This cross member carries the iron counterweight at the tail of a material lift and passes its load to two castors. Sizes are from its middle.

- The block weighs 111 kg and sits along the top over a length of 474 mm, in a groove 28 mm wide.
- Two M12 bolts come down from the block, 170 mm to each side. Round each is a loose steel sleeve, 17 mm in diameter and 48 mm long, which the nut pushes up from below.
- Castor pads lie underneath, from 255 to 371 mm out on each side; the castors swivel at 313 mm.
- Two upright 5 mm side plates meet its front face, their inner faces 250 mm out.
- Allow three times the block's weight for bumps.
- 1,000 a year, for dry indoor use.

The groove limits the width to 28 mm, so strength has to come from height. I use 25 × 50 × 3 mm tube in S355, standing on edge, 660 mm long. It ends 17 mm beyond the castors' centres, on the pads.

With the block's 1,089 N spread over its length, the middle sees 106 Nm, or 23 MPa. The bolt holes are worse: 73 Nm on a weakened section gives about 29 MPa, and 87 MPa with the allowance for bumps.

Bolts drawn tight across a hollow tube would squash it. Each bolt therefore has a 13 mm hole in the top wall, while the bottom wall is opened to 17.5 mm. The sleeve passes through that and bears on the inside of the top wall, so only this wall is clamped against the block. The 48 mm sleeve stands 1 mm out below for the nut.

The tube is sawn, drilled from below, welded and powder coated.

The model, in FreeCAD:

```python
"""Castor beam. Each bolt of the counterweight has a sleeve that comes up through the bottom wall and bears on the top one."""

import FreeCAD as App
import Part
from FreeCAD import Vector

SIDES = (-1, 1)
CLEAR = {6: 6.6, 8: 9, 10: 11, 12: 13}  # clearance holes, by metric thread
SLEEVES = {6: (10, 1.5), 10: (16, 2.5), 12: (17, 2)}  # diameter and wall of the tubes that bolts clamp through
SLEEVE_PLAY = 0.5
WALL, BEAM_W, BEAM_H = 3, 25, 50  # the rectangular tube of the fixed cross members
BEAM_Y = 330
WEIGHT_BOLT_Y = 170


def rounded_bar(w, h, length, radius):
    """Rectangular bar about its middle, along y, with its long edges rounded."""
    bar = Part.makeBox(w, length, h, Vector(-w / 2, -length / 2, -h / 2))
    edges = [e for e in bar.Edges if abs(e.tangentAt(e.FirstParameter).y) > 0.99]
    return bar.makeFillet(radius, edges)


def box_tube(w, h, length, wall=WALL):
    """Rectangular stock tube about its middle, along y."""
    bore = rounded_bar(w - 2 * wall, h - 2 * wall, length, 0.5 * wall)
    return rounded_bar(w, h, length, 1.5 * wall).cut(bore)


def sleeve_hole(thread):
    return SLEEVES[thread][0] + SLEEVE_PLAY


places = [Vector(0, s * WEIGHT_BOLT_Y, -BEAM_H / 2) for s in SIDES]

result = box_tube(BEAM_W, BEAM_H, 2 * BEAM_Y)
for place in places:
    bolt_hole = Part.makeCylinder(CLEAR[12] / 2, BEAM_H, place)
    result = result.cut(bolt_hole)
    result = result.cut(Part.makeCylinder(sleeve_hole(12) / 2, 2 * WALL, place))

Part.show(result)
```
